- Covers a robot's cables where they rise through the turntable and turn into its right cheek. Dust and splashes, IP54.
- Datum: waist axis on the flat turntable top; x forward, y left, z up.
- Cables rise from an 86 mm hole about the datum. A clip at (0, -48) stands 21 mm high.
- They leave through a window in the right cheek's face at y = -57: 56 mm wide, z = 1 to 27.
- A foam strip, 3 mm thick when free, seals the cover to that face in a 1.9 mm gap.
- Foam under the foot is 1.0 mm thick when fitted.
- M3 threads in the turntable at (±45, -16) and (±45, -41).
- Left cheek's face at y = +57, with a 4 mm blend at its root.
- The arm swings above: at most 40 mm high.
- No load but a hand's push. 1,200 a year.

A thin shell with one open side and an open foot suits injection moulding. ABS takes paint and needs no strength here.

In plan it is a half circle of R53 about the waist axis with straight sides. That surrounds the 86 mm hole and just clears the left cheek's blend. The right side stays open at y = -55.1 at the foot, which leaves the 1.9 mm gap for the foam strip. Its edge leans back a little for draft, so the gap is 2.2 mm at the top, where the 3 mm foam is still squeezed by a quarter.

The top is 33 mm above the turntable. With a 2.5 mm wall the inside reaches 30.5 mm, above both the clip and the window, and 7 mm remain to the height limit.

The walls lean in by 4 mm over their 32 mm height, which is ample draft. An 18 mm radius rounds the top edge.

The screws sit in sunk, hollow bosses, so their heads bear 2.5 mm above the rim and M3 x 8 is long enough. Small collars under the bosses stand through the foot's foam and stop it being crushed.

The part in build123d (millimetres):

```python
"""Cable dome.

The origin lies on the waist axis, 253 mm below the brief's datum: the turntable's top is at z = TABLE_TOP.
"""

from collections import namedtuple
from functools import cache
from build123d import *

CLEAR = {2.5: 2.9, 3: 3.4, 4: 4.5, 5: 5.5, 6: 6.6, 12: 13.5}
HEAD = {2.5: 4.5, 3: 5.5, 4: 7, 5: 8.5, 6: 10, 12: 18}
COVER_WALL = 2.5
GASKET_T = 0.5
SEAL_T = 1
UP = (Align.CENTER, Align.CENTER, Align.MIN)
Screws = namedtuple("Screws", "spots m length grip")  # spots lie on the tapped face; the heads bear grip above it


def top(x, y, z):
    return Pos(x, y, z)


def pairs(*points):
    """Each point and its mirror image across the first axis' zero."""
    return [(s * a, b) for a, b in points for s in ((1, -1) if a else (1,))]


TABLE_TOP = 253
CHEEK_Y = 57
DOME_R = 53
DOME_H = 33
DOME_GAP = 1.9
DOME_SCREWS = Screws([top(x, y, TABLE_TOP) for x, y in pairs((45, -16), (45, -41))], 3, 8, 2.5 + SEAL_T)


def half_section(profile):
    return Face(Wire.make_polygon([(r, 0, z) for r, z in profile]))


def turned(profile):
    """The solid that a profile of (radius, z) sweeps about z."""
    return Solid.revolve(half_section(profile), 360, Axis.Z)


def cover_bosses(screws, height):
    """Cut from a cover's room: the hollow bosses round its sunk screws."""
    with Locations(*screws.spots), Locations((0, 0, -1)):
        Cone(HEAD[screws.m] / 2 + 2.4, HEAD[screws.m] / 2 + 2.4 + height / 40, height, align=UP, mode=Mode.SUBTRACT)


def cover_scallops(screws, height, gap=GASKET_T):
    """The sunk seats and holes of a cover's screws, and the collars that stand through the gasket and set its squeeze."""
    hole, seat = CLEAR[screws.m] / 2, HEAD[screws.m] / 2 + 0.5
    with Locations(*screws.spots):
        Cylinder(hole + 1, gap + 1, align=UP)
        add(turned([(0, -1), (hole, -1), (hole, gap), (hole + 0.1, screws.grip), (seat, screws.grip), (seat + height / 40, height), (0, height)]), mode=Mode.SUBTRACT)


def hollowed(skin, room):
    with BuildPart() as shell:
        add(skin)
        add(room, mode=Mode.SUBTRACT)
    return shell.part


def dome_body(wall):
    def plan(z, inset):
        r, y = DOME_R - inset - wall, DOME_GAP - CHEEK_Y - 5 * bool(wall)
        return Face(Wire([Edge.make_three_point_arc((r, 0, z), (0, r, z), (-r, 0, z)), *Wire.make_polygon([(-r, 0, z), (-r, y + inset / 12, z), (r, y + inset / 12, z), (r, 0, z)], close=False).edges()]))

    with BuildPart() as body:
        loft([plan(TABLE_TOP + SEAL_T - 1.5 * bool(wall), 0), plan(TABLE_TOP + DOME_H - wall, 4)], ruled=True)
        fillet([e for e in body.edges().group_by(Axis.Z)[-1] if e.center().Y > 8 - CHEEK_Y], 18 - wall)
    return body.part


@cache
def dome_parts():
    with BuildPart() as skin:
        add(dome_body(0))
        cover_scallops(DOME_SCREWS, 36, SEAL_T)
    with BuildPart() as room:
        add(dome_body(COVER_WALL))
        cover_bosses(DOME_SCREWS, 36)
    return skin.part, room.part


result = hollowed(*dome_parts())
```
